- Turns a snow-deflecting vane when the user turns a dial above it, and lets the dial be pushed down to unlock.
- Datum: the level tops of the vane's two plastic posts, each about 10 mm thick. One is the vane's pivot, on the dial's axis; the other stands 38 mm in front and swings with it.
- Dial: slides down 6.5 mm along this part and must then stop on it. At rest, the inside of its top is 59.3 mm above the datum. Its centre can take a socket of any shape, from 24.8 mm above the datum upward.
- A coil spring, 27 mm outside and 23.4 mm inside, stands on this part and pushes the socket up with 18 to 27 N.
- Torque: 4 N m from a hand, against an iced vane.
- Damp, -20 to +40 °C; no lubrication.
- 50,000 a year.

The dial has to slide freely and still pass 4 N m. Acetal slides well without grease and stays stiff when wet, and injection moulding forms the whole shape in a straight pull.

An arm runs from the pivot post to the second post, with a screw in each. Torque reaches the vane as a force of 4 / 0.038 = 105 N at that post, and does not depend on friction under one screw.

The column is 15.5 mm thick with four keys, 22 mm across, so it passes inside the 23.4 mm spring. A 30 mm flange carries the spring. The column ends 52.8 mm above the datum: 59.3 less the 6.5 mm of travel, so the dial bottoms on it.

A 9.5 mm well down the middle lets the pivot's screw and a screwdriver in, and keeps the column from being a solid lump. Column and keys narrow upward by half a degree for the mould.

The model, in OpenSCAD:

```openscad
// Spindle.

$fn = 96;

SKIN = 2.5;
SCREW_HOLE = 4.6;
WELL_D = 9.5;
FIELD_Z = 88;
CRANK = 38;
POST_H = 12.2;
DIAL_TOP = 162;
PUSH = 6.5;
SPINDLE_D = 15.5;
SPLINE_D = 22;
SPLINE_W = 3.5;
SPINDLE_FLANGE = 30;
ARM_W = 15;
SPINDLE_Z = FIELD_Z + POST_H;
eps = 0.01;

function slope(angle) = tan(angle);

// A boss, pin or hole that narrows by its draft as it goes.
module peg(z, d, length, draft) {
    translate([0, 0, z])
        cylinder(h = length, r1 = d / 2, r2 = d / 2 - length * slope(draft));
}

SPINDLE_H = DIAL_TOP - SKIN - PUSH - SPINDLE_Z;

// A round with four keys, narrowing from z0 to z1.
module splined(z0, z1) {
    narrowing = 2 * (z1 - z0) * slope(0.5);
    peg(z0, SPINDLE_D, z1 - z0, 0.5);
    for (angle = [45, -45])
        rotate([0, 0, angle])
            translate([0, 0, z0])
                linear_extrude(height = z1 - z0, scale = [1 - narrowing / SPLINE_D, 1 - narrowing / SPLINE_W])
                    square([SPLINE_D, SPLINE_W], center = true);
}

module arm() {
    polygon([
        [-ARM_W / 2, -CRANK],
        [ARM_W / 2, -CRANK],
        [SPINDLE_FLANGE / 2 - 1, 0],
        [1 - SPINDLE_FLANGE / 2, 0]
    ]);
}

module screw_holes() {
    for (y = [0, -CRANK])
        translate([0, y, -eps])
            cylinder(h = SKIN + 2 * eps, d = SCREW_HOLE);
}

module spindle() {
    difference() {
        union() {
            linear_extrude(height = SKIN) {
                circle(d = SPINDLE_FLANGE);
                arm();
                translate([0, -CRANK])
                    circle(d = ARM_W);
            }
            splined(SKIN, SPINDLE_H);
        }
        screw_holes();
        peg(SKIN, WELL_D, SPINDLE_H, -0.5);
    }
}

spindle();
```
